- Holds a thin plastic film across the mouth of a horn antenna that works at 4 and 6 GHz in orbit.
- Heights count from the horn's end face, outward.
- Horn: aluminium, 204 mm outside and 201.6 mm inside, straight for the last 8 mm. Foil insulation covers it below that.
- Film: 0.25 mm thick, 208 mm across, bonded on. Its vent holes, 6 mm wide, lie on a 176 mm circle and must stay open.
- The part must not act as a smaller metal mouth in front of the horn.
- Loads are slight: the film's own weight at launch, and sunlight and shadow in turn.
- Two a year.

The film needs a flat seat that reaches a little inside the horn's mouth. In metal that seat would narrow the mouth to 194 mm and change the beam, so the part is made of phenolic laminate, which doesn't conduct and stays stiff in the heat.

A skirt 6 mm long and 2.4 mm thick slips over the horn, with 0.1 mm a side for the adhesive, and ends 2 mm short of the foil. Above the mouth a land 2.75 mm thick runs from 194 to 209 mm diameter. It rests on the horn's end face, which sets its height, and gives the film a bond 7 mm wide. The vent holes end at 182 mm, well inside the land.

It is turned and bored on the end of a tube and then parted off. The tube holds the thin ring round while it is cut, and wastes less than a solid disc.

The model, in build123d:

```python
"""Window rim."""

from build123d import *

HORN_D = (62, 204)
WINDOW_H = 8
WINDOW_RIM = (5, 2.75)
DOWN = (Align.CENTER, Align.CENTER, Align.MAX)


def shifted(places, z):
    return [p * Pos(0, 0, z) for p in places]


def section(points, plane=Plane.XZ):
    """A polygon; a third number at a corner is its chamfer."""
    outline = []
    for before, (x, y, *cut), after in zip(points[-1:] + points[:-1], points, points[1:] + points[:1]):
        here = Vector(x, y)
        outline += [here + (Vector(*p[:2]) - here).normalized() * cut[0] for p in (before, after)] if cut else [here]
    with BuildSketch(plane) as sketch:
        Polygon(*outline, align=None)
    return sketch.sketch


def drill(*table):
    for holes in table:
        with Locations(*shifted(holes.places, 1)):
            Cylinder(holes.d / 2, holes.depth + 1, align=DOWN, mode=Mode.SUBTRACT)
        if holes.sunk:
            with Locations(*holes.places):
                Cone(0, holes.sunk / 2, holes.sunk / 2, align=DOWN, mode=Mode.SUBTRACT)


def turned(profile, *holes):
    with BuildPart() as piece:
        revolve(section(profile), Axis.Z)
        drill(*holes)
    return piece.part


WINDOW_R = HORN_D[1] / 2 + 2.5

r, (land, high) = HORN_D[1] / 2, WINDOW_RIM

result = turned([(r + 0.1, 2 - WINDOW_H), (WINDOW_R, 2 - WINDOW_H), (WINDOW_R, high, 0.5), (r - land, high), (r - land, 0), (r + 0.1, 0)])
```
